A bench titrator, 1,500 a year, needs a case that keeps 100 ml of spilt iodine in methanol off 230 V parts, vents 37 W at 40 °C and is lifted at 147 N. In mm from the front left corner at bench level (x/y/z), it drops over a 382.4×290.7 tray at 3.8/3.8/10 with the inlet in its rear panel at x 60, z 44; six screw bosses need 22×26 pads on the side walls at y 17, 150 and 283, z 37. It carries (centre, tilt) a 160×113 bezel body (112/201.5/164, 26°), a 102.5×56.5 printer (112/67/119, 8°), 9.5 sockets (270/254.5/121 and 326/254.5/121, 7°), a 158×17 trim (305.5/172.5/102, 66°), a 46×32 side pocket (221/261.5/165.5), a board on 130×90 screws (299/172/82) and, at 305/80, a cell holder on z 92, grooved 79 to 84 across, above magnets to z 87.5 and a motor plate on 70×28 screws at z 80.

Spilt reagent must find no way in, so the deck under the cell has no hole. Its 3 mm wall leaves 1.5 mm above the turning magnets. A moulded ring, 1.8 mm wide and 3 mm high, locates the holder with about 0.35 mm of play each side; at 60% of the wall's thickness it leaves little sink mark.

I injection-mould the case in flame-retardant ABS, because one piece then gives slopes, ring and bosses without seams. Two-pack polyurethane paint shields the ABS from reagent. The walls have 1 degree of draft. Openings on the slopes widen inward by more than each slope's tilt, so the core draws straight down. Vents and pocket opening need slides.

The 66 vent holes at the right start 180 mm back, behind the wet deck; 58 more form two diamonds in front. A rear opening, 176 mm wide at its top, clears the inlet. The bosses for board and motor plate are cored to the roof, which keeps their walls under 3 mm.

The model, in CadQuery:

```python
"""Shell."""

from math import atan2, degrees, radians, tan
import cadquery as cq

WIDTH, DEPTH, CONSOLE_W, RIM, WALL, DRAFT = 390, 300, 224, 8, 3, 1
CONSOLE_H, CREASE, SCREEN_TILT = 110, (126, 127), 26
DECK_H, RISER_FOOT, RISER_TOP, STEP_H = 92, (168, 92), (177, 112), 126
FRONT_R, PEAK_R, CREASE_R, RISER_R, REAR_R, EDGE_R = 10, 14, 5, 3.5, 5, 2.5
LEAN = tan(radians(DRAFT))
DIAMOND_ROWS, DIAMOND_PITCH, DIAMOND_GAP, DIAMOND_Z, DIAMOND_D = (1, 3, 6, 9, 6, 3, 1), (7.5, 5.2), 70, 47.5, 2.8
VENT_ROWS, VENT_PITCH, VENT_AT, VENT_D = (10, 11, 12, 12, 11, 10), (8, 6), (226, 51), 3.2
POCKET = [(240, 151), (283, 151), (283, 181), (240, 161)]
POCKET_WALL = 1.6
NOTCH_W, NOTCH_TOP = 176, 112  # rear opening, for the mains inlet and for a driver on the screen's upper screws
BOARD_INSERT = (4, 5)
INSERT_MELT = 0.2
PILOT_D = 2.4
SHEET = 1.5
BOARD_AT = (299, 172)
BOARD_Z = 82
BOARD_HOLES = (130, 90)
SCREEN_UP = 84
WINDOW = (156, 88)
SCREEN_HOLES = (140, 107)
PRINTER_UP = 66
PRINTER_CUT = (103, 57)
SOCKET_XS = (270, 326)
SOCKET_UP = 78
SOCKET_D, SOCKET_FLAT, SOCKET_PLAY = 9.5, 4.1, 0.15  # the 3/8-32 bush of a BNC socket, with its flat against turning
CELL_X, CELL_Y = 305, 80
KERB_D = 81.5
KERB = (1.8, 3)
MOTOR_Z = 64
PLATE_RISE = 14.5
PLATE_HOLES = (70, 28)


def slope(x, a, b, up):
    """A place on the face that rises from a to b, (y, z) each."""
    angle = degrees(atan2(b[1] - a[1], b[0] - a[0]))
    return cq.Location((x, a[0], a[1])) * cq.Location((0, 0, 0), (1, 0, 0), angle) * cq.Location((0, up, 0))


def corners(size, at=(0, 0)):
    return [(at[0] + i * size[0] / 2, at[1] + j * size[1] / 2) for i in (-1, 1) for j in (-1, 1)]


def lean(z):
    return (z - RIM) * LEAN


PEAK_H = CREASE[1] + (DEPTH - lean(CREASE[1]) - CREASE[0]) / (1 / tan(radians(SCREEN_TILT)) + LEAN)
CONSOLE_SIDE = [(lean(CONSOLE_H), CONSOLE_H, FRONT_R), (*CREASE, CREASE_R), (DEPTH - lean(PEAK_H), PEAK_H, PEAK_R)]
DECK_SIDE = [(lean(DECK_H), DECK_H, FRONT_R), (*RISER_FOOT, RISER_R), (*RISER_TOP, RISER_R), (DEPTH - lean(STEP_H), STEP_H, REAR_R)]
AT_SCREEN = slope(CONSOLE_W / 2, CREASE, CONSOLE_SIDE[2], SCREEN_UP)
AT_PRINTER = slope(CONSOLE_W / 2, CONSOLE_SIDE[0][:2], CREASE, PRINTER_UP)
AT_SOCKETS = [slope(x, RISER_TOP, DECK_SIDE[3], SOCKET_UP) for x in SOCKET_XS]
AT_POCKET = (
    cq.Location((CONSOLE_W, 0, RIM))
    * cq.Location((0, 0, 0), (0, 1, 0), -DRAFT)
    * cq.Location((0, 0, -RIM))
    * cq.Plane.named("YZ").location
)
AT_MOTOR = cq.Location((CELL_X, CELL_Y, MOTOR_Z))


def rounded(points, grow=0):
    """A sketch through (u, v) or (u, v, corner radius) points, grown or shrunk."""
    face = cq.Face.makeFromWires(cq.Wire.makePolygon([cq.Vector(p[0], p[1], 0) for p in points], close=True))
    for u, v, radius in (p for p in points if len(p) == 3):
        corner = cq.selectors.NearestToPointSelector((u, v, 0)).filter(face.Vertices())
        face = face.fillet2D(radius, corner)
    outline = face.outerWire()
    if grow:
        outline = outline.offset2D(grow)[0]
    return cq.Sketch().face(outline)


def case_block(side, left, right, inset):
    """One half of the case: a side outline drawn along x between two drafted walls."""
    low, high = RIM - 20, RIM + 220
    walls = (
        cq.Workplane("XZ", origin=(0, -10, 0))
        .polyline([
            (left + inset + lean(low), low),
            (right - inset - lean(low), low),
            (right - inset - lean(high), high),
            (left + inset + lean(high), high),
        ])
        .close()
        .extrude(-(DEPTH + 20))
    )
    block = (
        cq.Workplane("YZ", origin=(-10, 0, 0))
        .placeSketch(rounded([(lean(low), low), (DEPTH - lean(low), low), *side[::-1]], -inset))
        .extrude(WIDTH + 20)
        .intersect(walls)
    )
    if not inset:
        block = (
            block.faces()
            .filter(lambda f: abs(f.normalAt().x) > 0.9)
            .edges()
            .filter(lambda e: e.Center().z > RIM)
            .fillet(EDGE_R)
        )
    above_rim = cq.Workplane(origin=(-10, -10, RIM)).box(WIDTH + 20, DEPTH + 20, 300, centered=False)
    return block.intersect(above_rim)


def case_body(inset=0):
    deck_part = cq.Workplane(origin=(CONSOLE_W / 2, -10, 0)).box(WIDTH, DEPTH + 20, 300, centered=False)
    deck = case_block(DECK_SIDE, 0, WIDTH, inset).intersect(deck_part)
    return deck.union(case_block(CONSOLE_SIDE, 0, CONSOLE_W, inset))


def hole_rows(rows, pitch, at):
    return [(at[0] + (i - (n - 1) / 2) * pitch[0], at[1] + (j - (len(rows) - 1) / 2) * pitch[1]) for j, n in enumerate(rows) for i in range(n)]


def boss(d, bore, height=34):
    """A boss that hangs from the roof and is cored up to it, with half the wall's draft."""
    draft = 0.55 * height * LEAN
    return (
        cq.Workplane("XZ")
        .polyline([(bore / 2, 0), (d / 2, 0), (d / 2 + draft, height), (bore / 2 - draft, height)])
        .close()
        .revolve(360, (0, 0, 0), (0, 1, 0))
    )


def deck_kerb():
    w, h = KERB
    r, draft = KERB_D / 2, h * tan(radians(3 * DRAFT))
    return (
        cq.Workplane("XZ")
        .polyline([(r - w / 2, 0), (r + w / 2, 0), (r + w / 2 - draft, h), (r - w / 2 + draft, h)])
        .close()
        .revolve(360, (0, 0, 0), (0, 1, 0))
        .translate((CELL_X, CELL_Y, DECK_H))
    )


def socket_hole():
    """The round side flares, so that the core draws straight down; the flat keeps its depth through the wall."""
    r, depth = SOCKET_D / 2 + SOCKET_PLAY, WALL + 0.2
    cone = cq.Solid.makeCone(r, r + depth * tan(radians(8)), depth, cq.Vector(0, 0, 0), cq.Vector(0, 0, -1))
    flat = cq.Workplane(origin=(-SOCKET_FLAT - SOCKET_PLAY / 3, 0, 0)).box(20, 20, 20, centered=(False, True, True))
    return cq.Workplane(obj=cone).intersect(flat)


def make_shell():
    room = case_body(WALL)
    board_boss = boss(2 * BOARD_INSERT[0], BOARD_INSERT[0] - INSERT_MELT + BOARD_INSERT[1] * LEAN).val()
    for x, y in corners(BOARD_HOLES, BOARD_AT):
        room = room.cut(cq.Workplane(obj=board_boss.moved(cq.Location((x, y, BOARD_Z)))))
    plate_boss = boss(6, PILOT_D).val()
    for x, y in corners(PLATE_HOLES):
        room = room.cut(cq.Workplane(obj=plate_boss.moved(AT_MOTOR * cq.Location((x, y, PLATE_RISE + SHEET)))))

    shell = case_body().cut(room).union(deck_kerb())

    # Openings on the slopes widen inward, so that the core draws straight down
    depth = WALL + 0.5
    for place, (w, h), taper in ((AT_SCREEN, (WINDOW[0] + 4.6, SCREEN_HOLES[1] + 6.8), SCREEN_TILT + 2), (AT_PRINTER, PRINTER_CUT, 10)):
        flare = 2 * depth * tan(radians(taper))
        opening = (
            cq.Workplane(cq.Plane(place))
            .rect(w, h)
            .workplane(offset=-depth)
            .rect(w + flare, h + flare)
            .loft()
        )
        shell = shell.cut(opening)
    for place in AT_SOCKETS:
        shell = shell.cut(cq.Workplane(obj=socket_hole().val().moved(place)))

    pocket = (
        cq.Workplane(cq.Plane(AT_POCKET))
        .placeSketch(rounded([(*p, 2) for p in POCKET], POCKET_WALL + 0.15))
        .extrude(-WALL - 0.5)
    )
    diamonds = (
        cq.Workplane("XZ")
        .pushPoints([p for i in (-1, 1) for p in hole_rows(DIAMOND_ROWS, DIAMOND_PITCH, ((CONSOLE_W + i * DIAMOND_GAP) / 2, DIAMOND_Z))])
        .circle(DIAMOND_D / 2)
        .extrude(-2 * WALL)
    )
    vents = (
        cq.Workplane("YZ", origin=(WIDTH, 0, 0))
        .pushPoints(hole_rows(VENT_ROWS, VENT_PITCH, VENT_AT))
        .circle(VENT_D / 2)
        .extrude(-2 * WALL)
    )
    left, right = (CONSOLE_W - NOTCH_W) / 2, (CONSOLE_W + NOTCH_W) / 2
    notch = (
        cq.Workplane("XZ", origin=(0, DEPTH, 0))
        .placeSketch(rounded([(left - 6, 0), (right + 6, 0), (right, NOTCH_TOP, 5), (left, NOTCH_TOP, 5)]))
        .extrude(2 * WALL)
    )
    return shell.cut(pocket).cut(diamonds).cut(vents).cut(notch)


result = make_shell()
```
